A track sprocket must come off its drive shaft for replacement, and the hub joins the two. It works in mud, beside the shaft's seals. Axial positions are in mm from the sprocket's mid-plane, outward positive.

Requirements:
- Carry 330 N·m at the peak, in both directions.
- Shaft: taper 1:10, 45 diameter at −18, ending at +36. Its 12 mm wide key stands up to 24 from the axis.
- An M14 screw pulls a 54 mm plate against the hub's outer face, at +38, with 40 kN.
- Sprocket: 15.9 thick, bore 60, with six holes for M8 × 25 screws on an 80 circle, put in from outside.
- Fixed bearing housing behind: 88 diameter to −21, 93 behind −29. A V-ring on it, 100 over its lip, needs a running face at −18 and shelter from thrown mud.
- Two per robot, 60 a year.

The taper does the driving. With 40 kN on it, friction of 0.12 and a mean radius of 21 mm, it holds about 600 N·m against 330, so the key is a reserve.

The hub is turned from C45, the taper in the same chucking as the sprocket's seat so that the teeth run true. The keyway is broached through, 0.3 clear above the key.

A 60 mm spigot centres the sprocket against a flange 10 thick. The flange is tapped M8 right through: a 25 mm screw leaves 9 mm in the thread after the sprocket.

The back face at −18 is the V-ring's track. Around it a skirt of 104 inside and 112 outside reaches 16 mm back over the housing. It clears the V-ring by 2 mm all round, and mud has to turn a corner to get in. The finish is blackened.

The model, in build123d:

```python
"""Sprocket hub."""

import math
from build123d import *

KEYS = {12: (4, 4, 2.5), 15: (5, 5, 3), 20: (6, 6, 3.5), 25: (8, 7, 4), 35: (10, 8, 5), 42: (12, 8, 5)}  # DIN 6885: width, height, depth in the shaft
PLAY = 0.04  # taken off a spigot or a running journal
SPROCKET_T = 15.88
SPROCKET_BORE = 60
SPROCKET_PCD = 80
HUB_IN = -18
HUB_OUT = 38
HUB_TAPER = (45, 10)
HUB_SHROUD = (104, 112, 16)
DOWN = (Align.CENTER, Align.CENTER, Align.MAX)


def polar(r, angle):
    return r * math.cos(math.radians(angle)), r * math.sin(math.radians(angle))


def circle_of(pcd, count, start=0):
    return [polar(pcd / 2, start + 360 * k / count) for k in range(count)]


def anticlockwise(corners):
    area = sum(a[0] * b[1] - a[1] * b[0] for a, b in zip(corners, [*corners[1:], corners[0]]))
    return list(corners if area > 0 else corners[::-1])


def outline(*corners, plane=Plane.XY):
    """A polygon through (x, y) or (x, y, radius)."""
    with BuildSketch(plane) as sketch:
        Polygon(*[c[:2] for c in anticlockwise(corners)], align=None)
        for x, y, radius in (c for c in corners if len(c) > 2):
            fillet(sketch.vertices().sort_by_distance((x, y, 0))[0], radius)
    return sketch.sketch


def half_section(*corners, edge=0.5):
    """Half the section of a round piece, through (diameter, z). Square outside corners get a lead-in chamfer."""
    points, broken = [Vector(d / 2, z) for d, z in anticlockwise(corners)], []
    for before, here, after in zip([points[-1], *points], points, [*points[1:], points[0]]):
        a, b = before - here, after - here
        if edge and here.X > 0 and abs(a.dot(b)) < 1e-6 and a.cross(b).Z < 0 and min(a.length, b.length) > 2.4 * edge:
            broken += [here + a.normalized() * edge, here + b.normalized() * edge]
        else:
            broken.append(here)
    return outline(*[(p.X, p.Y) for p in broken], plane=Plane.XZ)


def steps(start, *lengths):
    """Corners of a stepped diameter from z = start, given (diameter, z where it ends)."""
    ends = [start, *[z for d, z in lengths]]
    return [corner for (d, z), low in zip(lengths, ends) for corner in ((d, low), (d, z))]


def facing(normal, at=0):
    """The plane of a face with that normal at that coordinate; points on it are the other two coordinates, in their order."""
    return normal[0] == "+", "xyz".index(normal[1]), at


def drill(face, points, d, depth):
    """Holes into a face."""
    forward, axis, at = face
    normal = [(1 if forward else -1) * (k == axis) for k in range(3)]
    with Locations(*[Plane((*p[:axis], at, *p[axis:]), z_dir=normal).location for p in points]):
        Cylinder(d / 2, depth, align=DOWN, mode=Mode.SUBTRACT)


def keyway(d, z0, z1):
    """DIN 6885 keyway on the +x side of a bore."""
    width, height, depth = KEYS[d]
    with Locations((0, 0, z0)):
        Box(d / 2 + height - depth + 0.3, width, z1 - z0, align=(Align.MIN, Align.CENTER, Align.MIN), mode=Mode.SUBTRACT)


def taper_d(z):
    return HUB_TAPER[0] - (z - HUB_IN) / HUB_TAPER[1]


HUB_KEY = (42, 9.5, 45)

inside, outside, length = HUB_SHROUD
rim = steps(HUB_IN - length, (outside, -SPROCKET_T / 2), (SPROCKET_BORE - PLAY, HUB_OUT))
with BuildPart() as hub:
    revolve(half_section(*rim, (taper_d(HUB_OUT), HUB_OUT), (taper_d(HUB_IN), HUB_IN), (inside, HUB_IN), (inside, HUB_IN - length), edge=0.8), Axis.Z)
    keyway(HUB_KEY[0], HUB_IN, HUB_OUT)
    drill(facing("-z", HUB_IN), circle_of(SPROCKET_PCD, 6), 8, -HUB_IN - SPROCKET_T / 2)

result = hub.part
```
